Each mast column has an open cable duct on its outer side, and its upper stretch needs a lid. Heights are from the floor.

The column is 130 wide. Two lips, each 8 wide, run along its edges and form the duct's mouth; M4 threads sit in their middles, 122 apart, at heights 2,624, 3,400 and 4,160. At the lower end a band covers everything from 2,550 to 2,634 and shares the lowest pair of screws. At the top a housing comes down over the column to 4,222, and the lid should end inside it, below 4,280.

Inside lies a 13 mm cable bundle, tied to the column. Nothing loads the lid but its own rattle as the robot drives. It comes off for cable repairs, high up on a ladder, so keep it light. Left and right columns, 1,000 a year in all.

With lips along both edges and no real load, a flat strip is enough. It is laser-cut from 2 mm 5052 sheet, 130 wide to match the column, deburred and powder-coated. It weighs about 1.1 kg, so one person on a ladder can hold it.

It runs from 2,612 to 4,240. The lower end lies 22 under the band, and the upper end 18 inside the top housing, so neither cut edge shows.

Six screws hold it, up to 776 apart; the lips support it in between. The holes are slots of 7 x 4.5 that lie lengthwise. Over 1.6 m the column's drilled threads and the lid's holes can differ by a millimetre, and the slots allow 1.5 each way. Across, the lid has little play and stays in line with the column.

The strip is symmetrical about its long axis, so the same piece fits the left and the right column.

CAD program (build123d, mm):

```python
"""Upper duct cover."""

import math
from functools import cache
from build123d import *

def grid(us, vs):
    return [(u, v) for u in us for v in vs]


def pair(half, middle=0):
    return (middle - half, middle + half)


CLEAR = {3: 3.4, 4: 4.5, 5: 5.5, 6: 6.6, 8: 9, 10: 11, 12: 13.5}
COLUMN_D = 130
LIP_T = 8
DUCT_T = 2
LIP_XS = pair((COLUMN_D - LIP_T) / 2)
BAND_Z = 2592
DUCT_HIGH = 4240
BAND_SCREWS = grid(LIP_XS, pair(32, BAND_Z))
HIGH_DUCT_SCREWS = grid(LIP_XS, (3400, 4160))
UNIT = {"x": Vector(1, 0, 0), "y": Vector(0, 1, 0), "z": Vector(0, 0, 1)}
PLANES = {"x": Plane.YZ, "y": Plane.XZ, "z": Plane.XY}
CUT = Mode.SUBTRACT


def outline(*corners):
    """A polygon; a corner's third number is its radius."""
    turn = sum(a[0] * b[1] - b[0] * a[1] for a, b in zip(corners, corners[1:] + corners[:1]))
    with BuildSketch() as s:
        Polygon(*[c[:2] for c in corners[:: 1 if turn > 0 else -1]], align=None)
        for c in corners:
            if len(c) > 2 and c[2]:
                fillet(s.vertices().sort_by_distance((c[0], c[1], 0))[0], c[2])
    return s.sketch


def rect(us, vs, radius=0):
    return outline((us[0], vs[0], radius), (us[1], vs[0], radius), (us[1], vs[1], radius), (us[0], vs[1], radius))


def slots(points, length, width, angle=0):
    with BuildSketch() as s, Locations(*points):
        SlotOverall(length, width, rotation=angle)
    return s.sketch


def slab(axis, sketch, start, end, mode=Mode.ADD):
    """Extrudes a sketch along an axis, from one coordinate to another."""
    extrude(Pos(UNIT[axis] * start) * (PLANES[axis] * sketch), abs(end - start), dir=UNIT[axis] * math.copysign(1, end - start), mode=mode)


def duct_cover(zs, screws):
    slab("y", rect(pair(COLUMN_D / 2), zs), *pair(DUCT_T / 2))
    slab("y", slots(screws + BAND_SCREWS, 7, CLEAR[4], 90), *pair(DUCT_T), CUT)


@cache
def make_upper_duct_cover():
    with BuildPart() as p:
        duct_cover((BAND_Z + 20, DUCT_HIGH), HIGH_DUCT_SCREWS)
    return p.part


result = make_upper_duct_cover()
```
